- Right-hand wall of a router's moving gantry. Heights are from the bench, depths rearward from the middle of the cross plate; mm.
- The cross plate, 15 thick and 80 deep, meets the inner face at height 68 to 83, with M6 threads at depths ±10 and ±30.
- Two X shafts, 20 h6 with M6 threads in their ends, at depth 73, heights 229 and 335.
- X ball screw at depth 73, height 275. Its bearing pair, 24 across and 12 wide, takes the thrust; a retainer has four M3 screws on a 32 circle.
- Rear beam, 10 thick, depth 95 to 105, height 206 to 355, with M5 threads in its end at depth 100, heights 215, 233, 318 and 345.
- A grease gun, 16 across, must reach the X nut at depth 61, height 305.
- Front and top covers need M3 threads. The front cover is held by two cleats on the inner face, with screws at depth 52, heights 217.5, 231.5, 327.5 and 341.5; the top cover by one screw in the top edge, at depth 57.
- The base's side wall passes below, up to height 58.
- Cutting: 100 N sideways, shared with the left wall. Stall: 680 N along the screw.
- 800 a year; no shims.

The shafts lie 73 mm behind the cross plate's middle, beyond a straight 90 mm plate, which would end at 45. The upright is therefore swept 60 mm rearward between heights 118 and 206.

It is milled from 6061-T6 plate. The two 20 mm sockets, the 24 mm bearing seat and the cross plate's groove are cut from the inner face in one set-up, so shafts and screw line up without shims.

The thickness is 15 mm: 12 for the bearings and a 3 mm lip that takes their thrust. The groove, 2 mm deep and 15.1 wide, sets the upright's height on the cross plate.

Sideways the plate is at its weakest. Between cross plate and beam 123 mm are free. If both hold its ends square, half of 100 N moves it 50 x 123³/(12 x 69,000 x 25,300) = 0.004 mm.

A 22 mm hole lets the grease gun through. The lower edge is at height 60, 2 mm above the base's side wall.

The part in CadQuery (millimetres):

```python
"""Right upright.

x = 0 is the middle of its thickness, y = 0 the cross plate's middle, z = 0 the lower edge, 60 above the bench.
Of the constants, GANTRY_Y, COVER_Y, ROOF_SCREW_Y and X_SCREW_Y count from the base's front face, and heights from the bench.
"""

import math

import cadquery as cq

PLATE_T = 15
GANTRY_Y = 435
SOCKET = 5  # depth of the shafts' seats
CROSS_Z = 68
CROSS_SCREW_YS = (-30, -10, 10, 30)
UPRIGHT_W, UPRIGHT_Z, UPRIGHT_TOP = 90, 60, 367
SWEEP, LOW_KNEE_Z, HIGH_KNEE_Z, KNEE_LEDGE = 60, 118, 206, 3
FRONT_CHAMFER, REAR_CHAMFER = 8, 12
UPRIGHT_GROOVE, UPRIGHT_GROOVE_W = 2, PLATE_T + 0.1  # locates the cross plate
BEAM_T = 10
BEAM_SCREW_ZS = (215, 233, 318, 345)
COVER_Y, COVER_T, COVER_Z, COVER_H, COVER_SCREW_PITCH = 481, 2, 210, 139, 110
CLEAT_W = 8
CLEAT_SCREW_PITCH = 14
ROOF_SCREW_Y = 492
X_SCREW_Y, X_SCREW_Z = 508, 275
X_SHAFT_D, X_SHAFT_ZS = 20, (229, 335)
GUN_HOLE_D = 22
NUT_FLANGE_D = 48
NUT_PORT_ANGLE = -22.5
NIPPLE_KNEE = 8
FIXED_D, FIXED_W, FIXED_LIP_D = 24, 6, 20  # bearing 7901
RETAINER_CIRCLE = 32
SEAT_LEAD = 0.5
PITCH = {3: 0.5}
CORE = {3: 2.5}
CLEAR = {5: 5.5, 6: 6.6}
COUNTERBORE = {6: 11}
SINK = {6: 6.5}
SIDES = (-1, 1)


def tapped(m, depth, places):
    """Blind tapped holes that end in the drill's point, along the normal of the workplane."""
    core, end = CORE[m], depth + 2 * PITCH[m]
    hole = (
        cq.Workplane("XZ")
        .polyline([(0, 0), (m / 2, 0), (m / 2, depth), (core / 2, depth), (core / 2, end), (0, end + 0.3 * core)])
        .close()
        .revolve(360, (0, 0), (0, 1))
        .val()
    )
    return places.eachpoint(lambda loc: hole.moved(loc), True)


half = UPRIGHT_W / 2
low, high, top = LOW_KNEE_Z - UPRIGHT_Z, HIGH_KNEE_Z - UPRIGHT_Z, UPRIGHT_TOP - UPRIGHT_Z

# Both faces are drawn in the upright's own Y and Z
inner = cq.Workplane("YZ", origin=(-PLATE_T / 2, 0, 0))
outer = cq.Workplane("YZ", origin=(PLATE_T / 2, 0, 0))

screw_y, screw_z = X_SCREW_Y - GANTRY_Y, X_SCREW_Z - UPRIGHT_Z
shafts = [(screw_y, z - UPRIGHT_Z) for z in X_SHAFT_ZS]
cross_screws = [(y, CROSS_Z + PLATE_T / 2 - UPRIGHT_Z) for y in CROSS_SCREW_YS]
beam_screws = [(SWEEP + half - BEAM_T / 2, z - UPRIGHT_Z) for z in BEAM_SCREW_ZS]
cleat_screws = [
    (
        COVER_Y + COVER_T + CLEAT_W / 2 - GANTRY_Y,
        COVER_Z + COVER_H / 2 - UPRIGHT_Z + i * COVER_SCREW_PITCH / 2 + j * CLEAT_SCREW_PITCH / 2,
    )
    for i in SIDES
    for j in SIDES
]
port_r, port_angle = NUT_FLANGE_D / 2 + NIPPLE_KNEE, math.radians(NUT_PORT_ANGLE)
gun_hole = (screw_y + port_r * math.sin(port_angle), screw_z + port_r * math.cos(port_angle))

plate = (
    inner.polyline([
        (-half, 0), (half, 0), (half, low), (SWEEP + half, high),
        (SWEEP + half, top - REAR_CHAMFER), (SWEEP + half - REAR_CHAMFER, top),
        (SWEEP - half + FRONT_CHAMFER, top), (SWEEP - half, top - FRONT_CHAMFER),
        (SWEEP - half, high), (SWEEP - half - 2 * KNEE_LEDGE, high), (-half, low),
    ])
    .close()
    .extrude(PLATE_T)
)

# Seats with a lead-in: the shafts and two bearings 7901, H7
plate = plate.copyWorkplane(inner).pushPoints(shafts).circle(X_SHAFT_D / 2).cutBlind(SOCKET)
plate = plate.copyWorkplane(inner).pushPoints([(screw_y, screw_z)]).circle(FIXED_D / 2).cutBlind(2 * FIXED_W)
plate = plate.faces("<X").edges("%CIRCLE").chamfer(SEAT_LEAD)

# Knees
plate = plate.edges(
    cq.selectors.NearestToPointSelector((0, half, low))
    + cq.selectors.NearestToPointSelector((0, SWEEP - half, high))
).fillet(KNEE_LEDGE + 0.5)

# Groove for the cross plate
plate = (
    plate.copyWorkplane(inner)
    .pushPoints([(0, CROSS_Z + PLATE_T - UPRIGHT_Z - UPRIGHT_GROOVE_W / 2)])
    .rect(UPRIGHT_W, UPRIGHT_GROOVE_W)
    .cutBlind(UPRIGHT_GROOVE)
)

# Through holes
plate = (
    plate.copyWorkplane(outer)
    .pushPoints(cross_screws + shafts)
    .cboreHole(CLEAR[6], COUNTERBORE[6], SINK[6])
)
plate = plate.copyWorkplane(outer).pushPoints(beam_screws).hole(CLEAR[5])
plate = plate.copyWorkplane(outer).pushPoints([(screw_y, screw_z)]).hole(FIXED_LIP_D)
plate = plate.copyWorkplane(outer).pushPoints([gun_hole]).hole(GUN_HOLE_D)

# Tapped holes for the cleats, the roof and the bearing's retainer
roof = cq.Workplane(cq.Plane((0, ROOF_SCREW_Y - GANTRY_Y, top), (1, 0, 0), (0, 0, -1)))
plate = (
    plate.cut(tapped(3, 9, inner.pushPoints(cleat_screws)))
    .cut(tapped(3, 7.5, roof.pushPoints([(0, 0)])))
    .cut(tapped(3, 6.5, inner.center(screw_y, screw_z).polarArray(RETAINER_CIRCLE / 2, 45, 360, 4)))
)

result = plate
```
